Inside a sealed battery module, sixteen film-wrapped cells face an earthed steel tray with their bases. This part is the second insulation between them. Positions are from the pack's middle on the tray.

- Cells: two rows, one above the other, each 407 mm long and 160 mm high, centred 83 mm above and below the middle. The pack has 51.2 V.
- The bases lie 0.5 mm from the tray and give off heat through it.
- End plates begin 204.5 mm to either side and are bolted hard against the tray.
- The tray has two openings, 50 mm high, at mid-height. They reach 198 mm to one side and partly bare the cells' bases. A wiring lead runs behind one of them.
- It is fixed to the tray before the pack is lowered in.
- 40,000 a year; it must not feed a flame.

One sheet does for both rows. It also closes the 6 mm between them and spans the tray's openings, so the lead behind cannot touch a cell.

I chose flame-retardant polycarbonate film, cut on a steel-rule die. Its 0.5 mm fills the room under the cells. Over the bases, 16 × 0.05 × 0.16 = 0.128 m², it adds only about 0.0005 / (0.2 × 0.128) = 0.02 K/W to the way of the heat.

The length is 407 mm, the same as the cells. That ends 1 mm short of each end plate, so no plastic lies under the bolted plates, where it would creep and slacken the bolts.

The height is 337 mm. It reaches 168.5 − 163 = 5.5 mm past the outer cells at top and bottom, which lengthens the way round the edge to the steel. The corners have a radius of 3 mm.

The part in FreeCAD (millimetres):

```python
"""Tray liner."""

import FreeCAD as App
import Part
from FreeCAD import Vector

FILM = 0.5  # insulating liners
CELL_L = 160
CELL_T = 50
CELLS = 8
PAD_T = 1
ROW_OFF = 83
CELL_PITCH = CELL_T + PAD_T
STACK_L, STACK_H = CELLS * CELL_PITCH + PAD_T, CELL_L + 2 * FILM
length = STACK_L - 2 * PAD_T
width = 2 * ROW_OFF + STACK_H + 10
t = FILM
r = 3

blank = Part.makeBox(length, width, t, Vector(-length / 2, -width / 2, 0))
corners = [e for e in blank.Edges if abs(e.CenterOfMass.z - t / 2) < 1e-6]
blank = blank.makeFillet(r, corners)

result = blank
Part.show(result)
```
